Where the lead leaves a steering servo, something has to keep splashes out and stop the wires from bending sharply at the wall.

- The lead is three round cores, each 1.3 mm across, side by side at 1.3 mm pitch.
- It passes a plastic wall 1.2 mm thick through a notch 5.0 mm wide. The notch is open at the bottom; a cover closes it and leaves a height of 2.4 mm.
- The part goes on the lead first, then slides into the notch. A pull on the lead must not drag it out through the wall.
- Outside, it passes a slot 10 mm wide. Inside, the cover leaves 6.8 mm of width for it.
- 100,000 a year.

The cover does the sealing work. The neck is 5.4 x 2.8 mm in an opening of 5.0 x 2.4 mm, so in the closed case it is squeezed by 0.4 mm both ways, onto the wall and onto the cores. That needs a rubbery material, and TPE can be injection moulded.

A flange 6.6 mm wide inside and a collar 6.2 mm wide outside hold the wall between them, since both are wider than the notch. The neck is 1.3 mm long for the 1.2 mm wall.

The bore follows the lead: three holes of 1.2 mm joined by a narrow slot, stretched over the 1.3 mm cores. One plain oval hole would leave gaps between the cores for water.

Beyond the collar, the boot tapers over 3.7 mm to 5 x 2.4 mm. It grows softer toward its tip, so the lead bends in a curve.

The model, in CadQuery:

```python
"""Cable boot. Along x from the case's outer face; its groove takes the wall."""

import cadquery as cq

WALL = 1.2
PLAY = 0.1
CORE_D = 1.3
BOOT_R = 0.35
BOOT_L, BOOT_TIP, BOOT_ROOT, BOOT_COLLAR, COLLAR_L = 4.7, (5, 2.4), (5.8, 2.6), (6.2, 2.8), 1
BOOT_NECK = (5.4, 2.8)
BOOT_FLANGE = (6.6, 2.6)
FLANGE_L = 0.9
BOOT_HOLE_D, BOOT_WAIST = CORE_D - 0.1, 0.5  # its bore follows the three cores and is stretched over them


def section(size):
    return cq.Sketch().rect(*size).vertices().fillet(BOOT_R).reset()


def block(x, size, length):
    return cq.Workplane("YZ").workplane(offset=x).placeSketch(section(size)).extrude(length)


boot_bore = (
    cq.Workplane("YZ")
    .rarray(CORE_D, 1, 3, 1)
    .circle(BOOT_HOLE_D / 2)
    .extrude(2 * BOOT_L, both=True)
    .union(cq.Workplane("YZ").rect(2 * CORE_D, BOOT_WAIST).extrude(2 * BOOT_L, both=True))
)

boot = (
    cq.Workplane("YZ")
    .workplane(offset=-BOOT_L)
    .placeSketch(
        section(BOOT_TIP),
        section(BOOT_ROOT).moved(cq.Location(cq.Vector(0, 0, BOOT_L - COLLAR_L))),
    )
    .loft()
    .union(block(-COLLAR_L, BOOT_COLLAR, COLLAR_L))
    .union(block(0, BOOT_NECK, WALL + PLAY))
    .union(block(WALL + PLAY, BOOT_FLANGE, FLANGE_L))
    .cut(boot_bore)
)

result = boot
```
